- A slider's slot is sealed by a steel band that passes through the moving table. This part lifts the band at one end of the table.
- Datum: x from the table's centre, z from the base.
- Pocket in the table: x 10 to 20, 8 mm wide, floor at z 35, inner corners of radius 3.1. A hole 3 mm across and 2.5 deep lies in its floor at x 15.
- Band: 17 wide, 0.1 thick, greased. It runs level at z 37.6 over the table and leaves downward at 13.5°. It must not bend tighter than 20 mm in radius.
- The table's aluminium lies 0.3 mm under the band's path and must not be touched. A plate lies above at z 38.
- Rubbing speed up to 700 mm/s, pressing force about 5 N.
- 20,000 a year, two for each slider.

The band slides on this piece all its life, so the piece is acetal, which runs smoothly on steel and doesn't scratch it. At this number it is moulded.

Its top starts at the band's level, z 37.6, and falls away in an arc of 30 mm radius. Round that arc the band bends to 193,000 × 0.1 / 60 = 320 MPa. The band reaches its 13.5° slope 7 mm along the arc, at x 17, so it leaves the shoe before the outer edge and isn't kinked there.

The body is 9.8 × 7.8 mm, 0.1 mm clear of the pocket all round. A peg 3.08 mm across presses into the 3 mm hole and holds the shoe without a screw under the band. It is 2.2 mm long, so it doesn't bottom. The mould parts at the underside and is gated at the outer end, away from the rubbing face.

The model, in FreeCAD:

```python
"""Band shoe. It lifts the band at the table's +x end."""

import math
import FreeCAD as App
import Part
from FreeCAD import Vector

LEAD_IN = 0.3
SEAT_Z = 32.8
ARCH_LIFT, ARCH_FLAT, ARCH_R, ARCH_ANGLE = 4.8, 20, 30, 22
TABLE_L = 40
TABLE_Z = 40
PLATE_Z = 38
SHOE_X, SHOE_W, SHOE_Z, SHOE_R, SHOE_PLAY = ARCH_FLAT / 2, 8, 35, 3.1, 0.1  # the shoes' pockets
PEG_X = 15
PEG_D = 3
PEG_L = 2.2
PEG_PRESS = 0.08


def arch(z, angle=ARCH_ANGLE):
    """The band's way down from its crest at height z: (x, z) where the first arc starts and ends, and where the second does."""
    a = math.radians(angle)
    run, drop = ARCH_R * math.sin(a), ARCH_R * (1 - math.cos(a))
    slope = (ARCH_LIFT - 2 * drop) / math.tan(a)
    x = ARCH_FLAT / 2
    return [(x, z), (x + run, z - drop), (x + run + slope, z - ARCH_LIFT + drop), (x + 2 * run + slope, z - ARCH_LIFT)]


def over_crown(z):
    """The face above the band's arc, at the table's +x end, for a crest at height z."""
    start, end = [Vector(x, -SHOE_W, h) for x, h in arch(z)[:2]]
    x, h = arch(z, ARCH_ANGLE / 2)[1]
    arc = Part.Arc(start, Vector(x, -SHOE_W, h), end).toShape()
    sides = Part.makePolygon([end, Vector(end.x, -SHOE_W, TABLE_Z), Vector(start.x, -SHOE_W, TABLE_Z), start])
    return Part.Face(Part.Wire([arc] + sides.Edges))


def upright_edges(shape, x):
    """The edges of shape that stand along z at x."""
    return [e for e in shape.Edges if e.BoundBox.ZLength > 1 and abs(e.CenterOfMass.x - x) < 0.01]


start, end, half, peg = SHOE_X + SHOE_PLAY, TABLE_L / 2 - SHOE_PLAY, SHOE_W / 2 - SHOE_PLAY, (PEG_D + PEG_PRESS) / 2
shoe = Part.makeBox(end - start, 2 * half, PLATE_Z - SHOE_Z, Vector(start, -half, SHOE_Z))
shoe = shoe.makeFillet(SHOE_R, upright_edges(shoe, start))
shoe = shoe.makeFillet(0.5, upright_edges(shoe, end))
shoe = shoe.cut(over_crown(SEAT_Z + ARCH_LIFT).extrude(Vector(0, 2 * SHOE_W, 0)))

tip = Part.makeCone(peg - LEAD_IN, peg, LEAD_IN, Vector(PEG_X, 0, SHOE_Z - PEG_L))
shank = Part.makeCylinder(peg, PEG_L - LEAD_IN, Vector(PEG_X, 0, SHOE_Z - PEG_L + LEAD_IN))
shoe = shoe.multiFuse([shank, tip]).removeSplitter()

result = shoe
Part.show(result)
```
